A 92 g glass photomask hangs under its holder by vacuum. Two clips, one at each side, must keep it there while the vacuum is off.

- Datum: the axis of the clip's M3 screw. The screw's head is 5.7 mm across, and a 7 mm washer lies between clip and holder.
- The mask's edge is 12.7 mm from the datum, give or take 0.35 mm. Its lower face lies 0.3 mm lower than the washer's.
- A moving wafer chuck comes within 17 mm of the datum, just below the mask.
- The user must be able to turn the clip aside without taking it off.
- It should press with a few newtons, and must not take a set.
- Clean room air, isopropanol.
- Two a machine, 60 a year.

The mask's face lies 0.3 mm below the clip's seat, so a flat strip becomes a spring as soon as it is turned under the glass. No bend is needed.

I laser-cut it from 0.3 mm stainless spring steel 301, 10 mm wide. From the screw head's edge to the mask's edge it is free for 12.7 - 2.85 = 9.85 mm. The force is 3 x 193000 x 0.0225 x 0.3 / 9.85³ = 4.1 N a clip, against 0.9 N of mask. The stress is 4.1 x 9.85 / 0.15 = 270 MPa, which this steel takes without a set.

The nose reaches 15.5 mm from the screw: 2.8 mm over the glass, and 1.5 mm short of the chuck. The single 3.4 mm hole lets the clip swing aside, with 3.3 mm of metal at its sides and tail. Corners are rounded to 2 mm, for fingers and glass.

The part in FreeCAD (millimetres):

```python
"""Mask clip."""

import FreeCAD as App
import Part
from FreeCAD import Vector

UP = Vector(0, 0, 1)
CLEAR = {2: 2.4, 2.5: 2.9, 3: 3.4, 4: 4.5, 5: 5.5, 6: 6.6, 8: 9}  # ISO 273 medium


MASK_CLIP_T = 0.3


def drill(shape, d, depth, points, way=UP):
    """Holes into a face that looks along way."""
    return shape.cut([Part.makeCylinder(d / 2, depth, Vector(*p), -way) for p in points])


def panel(x, y, thickness, radius):
    box = Part.makeBox(x[1] - x[0], y[1] - y[0], thickness, Vector(x[0], y[0], 0))
    corners = [e for e in box.Edges if e.BoundBox.ZLength > thickness / 2]
    return box.makeFillet(radius, corners)


clip = panel((-15.5, 5), (-5, 5), MASK_CLIP_T, radius=2)
clip = drill(clip, CLEAR[3], MASK_CLIP_T, [(0, 0, MASK_CLIP_T)])

result = clip
Part.show(result)
```
